We need the larger gear for two reduction stages in a robot's forearm drive, one design for both places, 1,600 a year.

It meshes with an 18-tooth pinion of module 1, 20° pressure angle, at 40.5 mm between centres. Each stage reduces 3.5:1. The pinion's teeth are 12 mm long, and the wheel sits midway along them. The pinion's teeth are already thinned for their share of the play; take 0.03 mm off yours.

The wheel's shaft seat is 14.04 mm in diameter. A key 4 mm wide and 8 mm long stands in it, its top 8.5 mm from the axis. In the harder of the two places the wheel passes 36 N·m at the drive's peak, in both directions. It runs in an oil bath. Lost motion shows directly at the tool, so nothing may work loose on the shaft.

A ratio of 3.5 on an 18-tooth pinion gives 63 teeth, with a 65 mm tip diameter. I make the wheel 10 mm wide, so the 12 mm pinion overlaps it by 1 mm at each end.

At 36 N·m the tooth force is 36/0.0315 = 1,140 N. Contact pressure against the small pinion comes to about 1,350 MPa. Only a hardened surface lasts at that, so the wheel is 16MnCr5: turned, hobbed, case-hardened and ground.

The bore is 14 mm, a press fit on the 14.04 mm seat. That fit alone holds roughly 100 N·m at a friction of 0.12, nearly three times the load. The key is a safeguard and does not have to work back and forth. Its keyway is 4 mm wide and reaches 8.8 mm from the axis, 0.3 mm clear of the key's top.

The wheel is a plain disc. At this size, lightening holes would save little.

The part in CadQuery (millimetres):

```python
"""Counter wheel."""

from math import acos, cos, degrees, pi, radians, sin, tan
import cadquery as cq

LEAD_IN = 0.5
BORE_LEAD_IN = 0.3
GROUND = 0.03

J4_WHEEL = (1, 63, GROUND)  # module, teeth, thinned: what comes off each tooth for backlash, in modules
DIAMETER, BORE, WIDTH = 65, 14, 10
KEYWAY = (4, 8.8)  # width, top


def polar(radius, angle):
    return radius * cos(radians(angle)), radius * sin(radians(angle))


def flank_angle(gear, radius):
    """Half the angle that a 20 degree involute tooth takes at a radius."""
    module, teeth, thinned = gear
    involute = lambda a: tan(a) - a
    base = module * teeth / 2 * cos(radians(20))
    return degrees((pi / 2 - thinned) / teeth + involute(radians(20)) - involute(acos(min(base / radius, 1))))


def tooth_gaps(gear, width):
    """The gaps between a spur gear's teeth, the first tooth on +x."""
    module, teeth, _ = gear
    pitch = module * teeth / 2
    root, tip = pitch - 1.25 * module, pitch + 1.1 * module
    radii = [root + (tip - root) * share for share in (0, 0.1, 0.3, 0.6, 1)]
    right, left = [[polar(r, way * (180 / teeth - flank_angle(gear, r))) for r in radii] for way in (-1, 1)]
    gap = (
        cq.Workplane("XY")
        .moveTo(*right[0])
        .spline(right[1:], includeCurrent=True)
        .threePointArc((tip, 0), left[-1])
        .spline(left[-2::-1], includeCurrent=True)
        .close()
        .extrude(width)
        .val()
    )
    return (
        cq.Workplane("XY")
        .polarArray(0, 180 / teeth, 360, teeth)
        .eachpoint(lambda loc: gap.moved(loc))
    )


# the blank, with a lead-in on every edge
wheel = (
    cq.Workplane("XZ")
    .polyline([
        (DIAMETER / 2 - LEAD_IN, 0),
        (DIAMETER / 2, LEAD_IN),
        (DIAMETER / 2, WIDTH - LEAD_IN),
        (DIAMETER / 2 - LEAD_IN, WIDTH),
        (BORE / 2 + BORE_LEAD_IN, WIDTH),
        (BORE / 2, WIDTH - BORE_LEAD_IN),
        (BORE / 2, BORE_LEAD_IN),
        (BORE / 2 + BORE_LEAD_IN, 0),
    ])
    .close()
    .revolve(360, (0, 0), (0, 1))
)

wheel = wheel.cut(tooth_gaps(J4_WHEEL, WIDTH))

key_width, key_top = KEYWAY
wheel = wheel.cut(cq.Workplane("XY").box(key_top, key_width, WIDTH, centered=(False, True, False)))

result = wheel
```
